- Holds a robot's emergency stop so that it can be hit from above.
- Datum: the button's vertical axis and the panel surface that it sits on.
- Button: 16 mm threaded neck, 19 mm collar above the panel, nut of 19 across flats below; the switch reaches 29 mm down.
- Support: an upright channel whose outer face is 17 mm inboard of the axis, from 20 to 34 mm behind it, with two 3.1 mm rivet holes 27 mm behind the axis, 12 and 22 mm down.
- Keep clear: a USB plug from 3 to 21 mm ahead of the axis, 11.5 to 23.5 mm inboard, 3.5 to 14.5 mm down.
- Push: 50 N downward on the button.
- Made twice a year.

The upright stands behind the button and the plug lies ahead, so the bracket has to reach forward over the plug. An angle in 1.5 mm aluminium 5052 does this with one bend, and laser cutting suits two pieces.

The shelf extends 13 mm ahead of the axis and 13 outboard, enough for the collar and nut round a 16.25 mm hole. Its underside passes 2 mm above the plug. The leg starts only 1 mm ahead of the axis, so it stays 2 mm behind the plug, and runs back to the upright's rear edge.

The leg is 28 mm deep. With 50 N at 27 mm from the rivets, which are 10 mm apart, each takes 50 × 27 / 10 = 135 N sideways and 25 N down; the upper also sees about 50 N of pull. At the bend, 50 × 17 / 13 = 65 MPa on average, about a third of yield; the front end of the bend, next to the button, sees more.

The part in CadQuery (millimetres):

```python
"""Stop bracket. A shelf for the stop button, riveted to the far upright; it reaches forward over the converter's plug. Origin on the button's axis, on top of the shelf."""

import cadquery as cq

PANEL_HOLE = 16.25
SHEET_T, BEND_R = 1.5, 1.5
TOP_Y = 89.5
TAB_CORNER = 3
UPRIGHT_X = (24, 38)
UPRIGHT_Y = TOP_Y + BEND_R
RIVET_HOLE = 3.1
STOP_AT = (4, 108, 82)
BRACKET_X, BRACKET_RIM, BRACKET_H = (3, UPRIGHT_X[1]), 13, 28  # BRACKET_X: the leg, behind the converter's plug; BRACKET_RIM: from the button's axis
BRACKET_RIVETS = [(sum(UPRIGHT_X) / 2, STOP_AT[2] - below) for below in (12, 22)]

back, outer_r, leg_x = UPRIGHT_Y - STOP_AT[1], BEND_R + SHEET_T, BRACKET_X[0] - STOP_AT[0]

section = (
    cq.Workplane("YZ", origin=(leg_x, 0, 0))
    .moveTo(back, -BRACKET_H)
    .lineTo(back + SHEET_T, -BRACKET_H)
    .lineTo(back + SHEET_T, -outer_r)
    .tangentArcPoint((back + outer_r, -SHEET_T), relative=False)
    .lineTo(BRACKET_RIM, -SHEET_T)
    .lineTo(BRACKET_RIM, 0)
    .lineTo(back + outer_r, 0)
    .tangentArcPoint((back, -outer_r), relative=False)
    .close()
)
shelf = (
    cq.Workplane("XY")
    .box(leg_x + BRACKET_RIM, BRACKET_RIM - back - outer_r, SHEET_T, centered=False)
    .translate((-BRACKET_RIM, back + outer_r, -SHEET_T))
)

bracket = (
    section.extrude(BRACKET_X[1] - BRACKET_X[0])
    .union(shelf)
    .edges("<X and |Z")
    .fillet(TAB_CORNER)
    .edges("(>X and >Y) or (<Z and |Y)")
    .fillet(TAB_CORNER)
)
bracket = (
    bracket.copyWorkplane(cq.Workplane("XY"))
    .pushPoints([(0, 0)])
    .hole(PANEL_HOLE, SHEET_T)
    .copyWorkplane(cq.Workplane("XZ", origin=(0, back, 0)))
    .pushPoints([(x - STOP_AT[0], z - STOP_AT[2]) for x, z in BRACKET_RIVETS])
    .hole(RIVET_HOLE, SHEET_T)
)

result = bracket
```
